This plate closes the clamp over a quadcopter's four arm roots and is the floor of its electronics bay. Origin at the centre, x sideways, y aft, in mm.

From below:
- M4 arm bolts at radii 44, 61 and 78, on lines 44 degrees either side of the x axis.
- M3 stack screws on a 30.5 square at the centre.

On top:
- M3 standoffs, 6 across, at (±26.5, -191), (±27, ±74) and (±22, 184).
- Video transmitter, M3 on a 30.5 square centred at y = 112.
- Two camera supports with tabs 14 x 3, long side along y, centred at (±11, -177).

Keep a 32 hole open in the middle. Stay within 160 x 400. Each arm brings 74 N of lift, acting at radius 342. The bay is only 30 high, and nobody should need a spanner in it to tighten the arms. Mass counts. 1,000 a year.

The plate is all outline and holes, so it is routed from 4 mm phenolic laminate. It is 141 mm wide over the arm roots and narrows towards nose and tail, 389 mm long in all.

To keep spanners out of the bay, press nuts sit in its top face: twelve holes of 5.4 mm for M4 and four of 4.2 mm for M3. The bolts are then driven from below. The nuts must be broaching ones, whose knurls cut into the hole's wall: self-clinching nuts need metal that flows, and would spin in laminate. Standoffs and transmitter get plain 3.3 mm holes.

The camera supports' slots are 3.3 mm wide, for 0.15 mm of play a side. They are 17.3 mm long, because a routed slot has round ends and the 14 mm tab needs the straight part.

Six rounded windows along the middle and one on each side, between the arm roots, take out weight. Material stays round the bolts, where the arms' moment comes in. Further slots run along both sides.

The part in CadQuery (millimetres):

```python
"""Lower plate."""

import math
import cadquery as cq

LOWER_T = 4
ARM_SPLAY = 44
ARM_ANGLES = (-ARM_SPLAY, ARM_SPLAY - 180, 180 - ARM_SPLAY, ARM_SPLAY)
ARM_BOLTS = (44, 61, 78)
KEY_BORE = 32
STACK = 30.5  # 30.5 mm M3 stack pattern
M3_HOLE = 3.3
CLINCH = {3: (4.2, 6.3, 1.5), 4: (5.4, 7.9, 2), 6: (8.7, 11, 4)}  # shank, body and height of press nuts; in laminate these are broaching nuts
NOSE_POST, MID_POST, TAIL_POST = (26.5, -191), (27, 74), (22, 184)
POSTS = [(s * x, y) for x, y in (NOSE_POST, (MID_POST[0], -MID_POST[1]), MID_POST, TAIL_POST) for s in (1, -1)]
BODY_SIDE = [(31, -196, 4), (31, -163, 5), (44.5, -151, 6), (44.5, -92, 30), (70.5, -77, 4),
             (70.5, 75, 4), (44.5, 88, 30), (44.5, 141, 6), (33, 150, 5), (33, 182, 10), (22, 193, 10)]
RAIL_SLOTS = [(36.5, -115.5, 69, 5), (36.5, 110, 63, 5)]  # x, y, length, width
WING_SLOTS = [(64.5, -49, 42, 4), (64.5, 0, 34, 4), (64.5, 48, 42, 4)]
WING_WINDOW = [(40, -10, 4), (59, -26, 4), (59, 26, 4), (40, 10, 4)]
BAY_WINDOWS = [(-56, 32, 34), (56, 32, 34), (-104, 42, 36), (-143, 32, 22), (112, 18, 30), (168, 40, 18)]  # y, width, length
CAMERA_W, CHEEK_T = 19, 3  # 19 mm micro camera with M2 side screws
TAB_Y = -177
TAB_L = 14
TAB_PLAY = 0.15
VTX_Y = 112
SIDES = (1, -1)


def rounded(corners):
    """A plate with a polygon outline through (x, y, corner radius)."""
    body = cq.Workplane("XY").polyline([c[:2] for c in corners]).close().extrude(LOWER_T)
    for x, y, radius in corners:
        if radius:
            body = body.edges(cq.selectors.NearestToPointSelector((x, y, LOWER_T / 2))).fillet(radius)
    return body


def across_y(half):
    """The corners of an outline from its +x half."""
    return half + [(-x, y, r) for x, y, r in reversed(half) if x]


def square_pattern(pitch, y=0):
    return [(a * pitch / 2, y + b * pitch / 2) for a in SIDES for b in SIDES]


def polar(radius, angle, side=0):
    """The point at a radius along a direction, and to its left."""
    c, s = math.cos(math.radians(angle)), math.sin(math.radians(angle))
    return radius * c - side * s, radius * s + side * c


def slots(rows):
    """Slots along y on both sides, from (x, y, length, width)."""
    cutter = cq.Workplane("XY")
    for x, y, length, width in rows:
        cutter = cutter.pushPoints([(x, y), (-x, y)]).slot2D(length, width, 90).extrude(LOWER_T)
    return cutter


ARM_BOLT_PLACES = [polar(r, a) for a in ARM_ANGLES for r in ARM_BOLTS]
STACK_PLACES = square_pattern(STACK)
VTX_PLACES = square_pattern(STACK, VTX_Y)
TAB_SLOTS = [((CAMERA_W + CHEEK_T) / 2, TAB_Y, TAB_L + CHEEK_T + 2 * TAB_PLAY, CHEEK_T + 2 * TAB_PLAY)]


def wing_windows():
    return rounded(WING_WINDOW).mirror("YZ", union=True)


plate = (
    rounded(across_y(BODY_SIDE))
    .cut(slots(RAIL_SLOTS + WING_SLOTS[1:2] + TAB_SLOTS))
    .cut(wing_windows())
)
for y, width, length in BAY_WINDOWS:
    plate = plate.cut(
        cq.Workplane("XY").center(0, y).rect(width, length).extrude(LOWER_T).edges("|Z").fillet(5)
    )

result = (
    plate.faces(">Z").workplane(origin=(0, 0, 0))
    .pushPoints(ARM_BOLT_PLACES).hole(CLINCH[4][0])
    .pushPoints(STACK_PLACES).hole(CLINCH[3][0])
    .pushPoints(POSTS + VTX_PLACES).hole(M3_HOLE)
    .pushPoints([(0, 0)]).hole(KEY_BORE)
)
```
